Fingertips turn this knob to move a microscope slide sideways. It hangs below the stage at the end of an upright shaft, and should hide the plain aluminium hub that it turns.

The hub is 19.9 mm across and 12 mm long. From its upper face, which is the datum, an M3 set screw lies 7 mm down and points at the axis. The screw is 10 mm long, goes in after the knob is on, and ends up with its outer end 12 mm from the axis. A second knob, 28.5 mm across, turns separately on the same axis and ends 1 mm above the datum.

The grip must work with gloved or oily fingers. Users may force it to 0.2 N m against the stop. It is wiped with 70% ethanol, in rooms at 5 to 40 °C. We build 4,000 microscopes a year, with one such knob on each.

A closed cup over the hub hides it and leaves a smooth underside to wipe. At 4,000 a year I mould it in ABS; its resistance to repeated ethanol is still to be tested.

The cup is 26 mm across at the rim and 15.5 mm high. Its walls are about 2.7 mm and its floor 2.5 mm, even enough to cool without sink marks. Outside and inside taper by about 1.5° and 0.9°, so it leaves the tool freely.

The 13 mm deep cavity narrows from 20.4 to 20 mm, which leaves a thin gap for glue round the hub. At 0.2 N m the glue carries 200 / 10 = 20 N over about 750 mm², which is almost nothing.

Twenty-four grooves, 0.7 mm deep, give grip. They run the full height, so they need no slides in the tool. The 3.1 mm hole for the set screw is drilled afterwards for the same reason, and sits midway between two grooves.

The part in build123d (millimetres):

```python
"""Lower stage knob."""

from math import cos, radians, sin
from build123d import *

CUT = Mode.SUBTRACT


def polar(r, angle, *z):
    return (r * cos(radians(angle)), r * sin(radians(angle)), *z)


def holes(d, depth, along, places, **more):
    return [dict(at=at, along=along, d=d, depth=depth, **more) for at in places]


def radial(r, angle, z):
    """Way and place of a hole that points at the Z axis."""
    return polar(-1, angle, 0), [polar(r, angle, z)]


CROSS_KNOB_HOLE = holes(3.1, 4, *radial(13, 187.5, -7))


def turned(*outline, mode=Mode.ADD):
    """Revolves an outline of (diameter, z) about Z; a third number rounds that corner."""
    with BuildSketch(Plane.XZ) as section:
        figure([(d / 2, *rest) for d, *rest in outline])
    revolve(section.sketch, Axis.Z, mode=mode)


def figure(corners):
    """A polygon in the open sketch; a third number rounds that corner."""
    with BuildSketch() as flat:
        Polygon(*[c[:2] for c in corners], align=None)
        for x, y, r in (c for c in corners if len(c) == 3):
            fillet(flat.vertices().sort_by_distance((x, y, 0))[0], r)
    add(flat.sketch)


def drill(table):
    """Cuts a table of holes, with their points, threads, countersinks and counterbores."""
    cutters = []
    for h in table:
        d, depth = h.get("ream", h["d"]), h["depth"]
        mouth = [(d, -1)]
        if "tap" in h or "seat" in h:
            wide, deep = h.get("seat") or (h["tap"], h["tap_depth"])
            mouth = [(wide, -1), (wide, deep), (d, deep)]
        if "countersink" in h:
            mouth = [(h["countersink"], -1), (h["countersink"], 0), (d, (h["countersink"] - d) / 2)]
        with BuildPart() as cutter:
            turned((0, -1), *mouth, (d, depth), (0, depth + 0.3 * d))
        cutters.append(Plane(h["at"], z_dir=h["along"]).location * cutter.part)
    add(cutters, mode=CUT)


def flutes(count, d0, z0, d1, z1, depth, width):
    """Cuts a ring of V grooves into a grip."""
    ends = [Wire.make_polygon([(d / 2 - depth, 0, z), (d / 2 + depth / 5, 0.6 * width, z), (d / 2 + depth / 5, -0.6 * width, z)]) for d, z in ((d0, z0), (d1, z1))]
    groove = Solid.extrude(Face(ends[0]), ends[1].center() - ends[0].center())
    with PolarLocations(0, count):
        add(groove, mode=CUT)


def lower_knob_moulding():
    with BuildPart() as p:
        turned((0, -13), (20, -13, 0.6), (20.4, 0), (26, 0), (25.2, -15.5, 1), (0, -15.5))
        flutes(24, 26, 0, 25.2, -15.5, 0.7, 1.6)
    return p.part


part = lower_knob_moulding()
table = CROSS_KNOB_HOLE

with BuildPart() as p:
    add(part)
    drill(table)

result = p.part
```
